Servo motor shaft, 30,000 a year, 4,000 rpm, 7.2 N·m peak. Datum: the mounting face; plus is forward.

- Driven end: 19 h6 from a shoulder at +5 to the tip at +35; key 6 × 6 × 25 flush with the tip, 21.5 over shaft and key; M6 centre thread, 16 deep. A belt pulls 400 N at +22.5; thrust 150 N either way.
- Rubber lip seal for a 20 mm shaft, from +4 to −3, in splash and gearbox oil.
- Front bearing, 20 bore, −4.9 to −18.9, fixed both ways on the shaft.
- Rotor parts, 22 bore, −25.5 to −121.5, slid on from the rear and bonded; they must not be stretched. A 6 × 6 × 32 key, centred at −73.5, drives them.
- Rear bearing, 15 bore, −139.5 to −150.5.
- Encoder: 1:10 cone, 8 across at −157, entering 8 mm, drawn in by an M3 screw that reaches 14 mm into the shaft.

Run-out at the encoder and wear under the seal decide more here than strength. Nominal bending stress peaks at the relief under the front bearing's rear edge, at 13.2 N·m / 717 mm³ = 18 MPa, which plain C45 carries easily.

The shaft is turned from both ends. Journals and seal track are then ground between centres in one holding, and the encoder cone with the shaft running on those journals, so they share an axis. The seal track is induction hardened to at least 55 HRC first, since it runs at 4.2 m/s and lip seals want that hardness above 4 m/s.

A 26 mm collar parts the front bearing from the rotor and stops both. A circlip groove ahead of the bearing holds it the other way. Diameters step down from the collar to each end, so every part slides on from its own side. The rotor seat is 21.97 mm, 0.03 mm loose for the bond.

Both keyways are 3.5 mm deep and 5.97 mm wide, to grip their keys. The rear end has a 60° centre outside the cone, so handling and grinding centres never touch the cone itself.

CAD program (CadQuery, mm):

```python
"""Shaft."""

import math
import cadquery as cq

LEAD_IN = 0.6
RELIEF_DEPTH = 0.3
STACK_Z, STACK_L = -28.5, 90  # front end and length of the two rotor cores together
CORE_L = STACK_L / 2
CORE_BORE = 22
RING_T = 3
FRONT_BEARING, FRONT_BEARING_Z = (20, 47, 14, 28.6), -4.9  # 6204, locating
REAR_BEARING, REAR_BEARING_Z = (15, 35, 11, 21.4), -139.5  # 6202, floating
SHAFT_CLIP_GROOVE = (19, 1.3)
COLLAR_Z = FRONT_BEARING_Z - FRONT_BEARING[2]
SHAFT_D, SHAFT_TIP_Z, SHAFT_SHOULDER_Z, TIP_CHAMFER = 19, 35, 5, 0.8
KEY_W, KEY_L, KEYWAY_DEPTH = 6, 25, 3.5
KEYWAY_W = KEY_W - 0.03
CENTRE_THREAD, CENTRE_SINK_D, CENTRE_GUIDE = (6, 16, 21), 9.6, (6.4, 5)
TRACK_D, FRONT_JOURNAL_D, REAR_JOURNAL_D = 19.98, 20.01, 15.01
COLLAR_D, NECK_SHAFT_D, TAIL_D = 26, 20, 14
CORE_SEAT_D = CORE_BORE - 0.03  # cores and rings slide on and are bonded; the key carries the torque
RING_Z = STACK_Z + RING_T
CORE_SEAT_END_Z, TAIL_Z, SHAFT_END_Z = -123, -151.5, -157
CORE_KEY_L = 32
CORE_KEY_Z = STACK_Z - CORE_L
TAPER_D, TAPER_L, TAPER = 8, 9, 1 / 10  # the encoder's 1:10 cone
TAPER_THREAD, TAPER_SINK_D, TAPER_RELIEF = (3, 17, 19.5), 9.4, (7.6, 0.9)  # a 60 degree centre guards the cone
PITCH = {2: 0.4, 2.5: 0.45, 3: 0.5, 4: 0.7, 5: 0.8, 6: 1}
DRILL_POINT = 140


def tan(degrees):
    return math.tan(math.radians(degrees))


def half_section(points):
    """A closed (radius, z) outline, to be revolved about Z."""
    return cq.Workplane("XZ").polyline(points).close()


def drill_point(d):
    return d / 2 / tan(DRILL_POINT / 2)


def blind_hole(d, depth, pilot_d, drilled):
    """The room of a drilled hole whose mouth is opened to d, from z = 0 downward."""
    mouth = [(d / 2, 0), (d / 2, -depth), (pilot_d / 2, -depth)] if d > pilot_d else [(d / 2, 0)]
    outline = [(0, 0), *mouth, (pilot_d / 2, -drilled), (0, -drilled - drill_point(pilot_d))]
    return half_section(outline).revolve(360, (0, 0, 0), (0, 1, 0))


def tapped_hole(size, thread, drilled):
    return blind_hole(size, thread, size - PITCH[size], drilled)


def inside(contour):
    """The room between a bore's contour and the axis."""
    outline = [(0, contour[0][1]), *contour, (0, contour[-1][1])]
    return half_section(outline).revolve(360, (0, 0, 0), (0, 1, 0))


def ring(bore, outside, height):
    return cq.Workplane("XY").circle(outside / 2).circle(bore / 2).extrude(height)


JOURNAL_STEP_Z = FRONT_BEARING_Z + 0.5
SHAFT_FRONT = [(SHAFT_D / 2 - TIP_CHAMFER, SHAFT_TIP_Z), (SHAFT_D / 2, SHAFT_TIP_Z - TIP_CHAMFER), (SHAFT_D / 2, SHAFT_SHOULDER_Z),
               (TRACK_D / 2, SHAFT_SHOULDER_Z), (TRACK_D / 2, JOURNAL_STEP_Z), (FRONT_JOURNAL_D / 2, JOURNAL_STEP_Z), (FRONT_JOURNAL_D / 2, COLLAR_Z),
               (COLLAR_D / 2, COLLAR_Z), (COLLAR_D / 2, RING_Z)]
SHAFT_REAR = [(CORE_SEAT_D / 2, RING_Z), (CORE_SEAT_D / 2, CORE_SEAT_END_Z + 1), (CORE_SEAT_D / 2 - 0.4, CORE_SEAT_END_Z),
              (NECK_SHAFT_D / 2, CORE_SEAT_END_Z), (NECK_SHAFT_D / 2, REAR_BEARING_Z), (REAR_JOURNAL_D / 2, REAR_BEARING_Z),
              (REAR_JOURNAL_D / 2, TAIL_Z + 1), (TAIL_D / 2, TAIL_Z), (TAIL_D / 2, SHAFT_END_Z + LEAD_IN), (TAIL_D / 2 - LEAD_IN, SHAFT_END_Z)]
SHAFT_GROOVES = [(SHAFT_D - RELIEF_DEPTH, SHAFT_SHOULDER_Z, 1.3), (SHAFT_CLIP_GROOVE[0], FRONT_BEARING_Z, SHAFT_CLIP_GROOVE[1]), (FRONT_BEARING[0] - 2 * RELIEF_DEPTH, COLLAR_Z, 1.3),
                 (CORE_BORE - 2 * RELIEF_DEPTH, RING_Z - 1.3, 1.3), (REAR_BEARING[0] - 2 * RELIEF_DEPTH, REAR_BEARING_Z - 1.3, 1.3)]
TAPER_BORE = [(TAPER_D / 2, SHAFT_END_Z), ((TAPER_D - TAPER * TAPER_L) / 2, SHAFT_END_Z + TAPER_L)]
KEY_SEAT, CORE_KEY_SEAT = SHAFT_D / 2 - KEYWAY_DEPTH, CORE_BORE / 2 - KEYWAY_DEPTH


def key_plane(seat, z):
    """The floor of a keyway on the shaft's underside, its x along the shaft."""
    return cq.Plane(origin=(0, -seat, z), xDir=(0, 0, 1), normal=(0, -1, 0))


def from_rear(hole):
    """A hole turned to run into the shaft from its rear end."""
    return hole.rotate((0, 0, 0), (1, 0, 0), 180).translate((0, 0, SHAFT_END_Z))


guide_d, guide_l = CENTRE_GUIDE
shaft = inside([*SHAFT_FRONT, *SHAFT_REAR])
for d, z, width in SHAFT_GROOVES:
    shaft = shaft.cut(ring(d, COLLAR_D + 2, width).translate((0, 0, z)))

centre = [(CENTRE_SINK_D / 2, SHAFT_TIP_Z), (guide_d / 2, SHAFT_TIP_Z - (CENTRE_SINK_D - guide_d) / 2 / tan(30)), (guide_d / 2, SHAFT_TIP_Z - guide_l),
          (2.5, SHAFT_TIP_Z - guide_l - drill_point(guide_d - 5))]
taper_sink = cq.Solid.makeCone(TAPER_SINK_D / 2, 0, TAPER_SINK_D / 2 / tan(30), pnt=cq.Vector(0, 0, SHAFT_END_Z))
taper_relief = cq.Workplane("XY", origin=(0, 0, SHAFT_END_Z + TAPER_L)).circle(TAPER_RELIEF[0] / 2).extrude(-TAPER_RELIEF[1])
keyway = cq.Workplane(key_plane(KEY_SEAT, SHAFT_TIP_Z)).slot2D(2 * KEY_L, KEYWAY_W).extrude(KEY_W)
core_keyway = cq.Workplane(key_plane(CORE_KEY_SEAT, CORE_KEY_Z)).slot2D(CORE_KEY_L, KEYWAY_W).extrude(KEY_W)

shaft = (
    shaft
    .cut(tapped_hole(*CENTRE_THREAD).translate((0, 0, SHAFT_TIP_Z)))
    .cut(inside(centre))
    .cut(inside(TAPER_BORE))
    .cut(cq.Workplane(obj=taper_sink))
    .cut(taper_relief)
    .cut(from_rear(blind_hole(guide_d, TAPER_L, guide_d, TAPER_L)))
    .cut(from_rear(tapped_hole(*TAPER_THREAD)))
    .cut(keyway)
    .cut(core_keyway)
)

result = shaft
```
